Between the arms of a spraying drone, the gap between floor plate and deck has to be closed against spray. Five of the six gaps take this plain wall; 1,000 are needed a year.

Heights are from the floor plate's top, lengths from the wall's middle.

- The floor has a groove 1.8 mm wide, 1.5 mm deep and 103.4 mm long between its round ends.
- A 6 mm pillar stands behind the middle and touches the wall's inner face.
- Arm brackets leave 103.9 mm between them.
- The deck's underside is at 31 mm. The deck must lift off without disturbing the wall.
- At each end an 8 mm latch knob crosses the wall's plane, centred at 22.5 mm high and reaching to 43 mm from the middle. Fingers pinch and slide it.
- No structural load; rain, spray and handling only.

A flat wall with almost no load can be thin sheet. I rout it from 1.5 mm phenolic laminate, which leaves 0.15 mm for glue on each side of the groove. The pillar behind sets it upright while the glue cures.

The lower part is 103 mm long and nearly fills the space between the brackets. From 17 mm up, the wall narrows to 79 mm. That passes 1.5 mm under the knobs and leaves about 4 mm beside them, so they slide freely. The inner corners of these steps have a 2 mm radius for the cutter.

The steps also leave an opening about 12 mm wide and 14 mm high round each knob, so this wall does not close the gap against spray as asked. The knobs and fingers need that room. I therefore ask the designer of the electronics to give the circuit boards behind the walls, two of which carry 44 V, a conformal coating about 0.05 mm thick over all solder joints, with only the plug and fuse contacts and the barometer's air hole masked. The coating would leave those contacts bare to the spray, so I also ask for dielectric grease on them when plugs and fuses are pushed in. This protects the boards but doesn't close the openings, and it needs no change to the wall.

The bottom edge goes the full 1.5 mm into the groove. The top stops at 30.8 mm, 0.2 mm short of the deck. The deck therefore rests on its pillars and not on the wall, and lifts off freely.

The model, in FreeCAD:

```python
"""Side panel. Bonded in its groove in the bottom plate, with its back against a spacer, so the deck lifts off freely; the notches clear the latch knobs."""

import FreeCAD as App
import Part
from FreeCAD import Vector

SPACER_L = 31
PANEL_T, PANEL_L, PANEL_TOP_L, PANEL_NOTCH_Z = 1.5, 103, 79, 17
GROOVE_DEEP = 1.5
PANEL_PLAY = 0.2

low, high = -GROOVE_DEEP, SPACER_L - PANEL_PLAY
half = [(PANEL_L / 2, low), (PANEL_L / 2, PANEL_NOTCH_Z), (PANEL_TOP_L / 2, PANEL_NOTCH_Z), (PANEL_TOP_L / 2, high)]
points = [Vector(x, y, 0) for x, y in half] + [Vector(-x, y, 0) for x, y in reversed(half)]
outline = Part.makePolygon(points + points[:1])
panel = Part.Face(outline).extrude(Vector(0, 0, PANEL_T))

notch_corners = [
    e for e in panel.Edges
    if abs(e.CenterOfMass.y - PANEL_NOTCH_Z) < 1e-4 and abs(abs(e.CenterOfMass.x) - PANEL_TOP_L / 2) < 1e-4
]
panel = panel.makeFillet(2, notch_corners)

result = panel
Part.show(result)
```
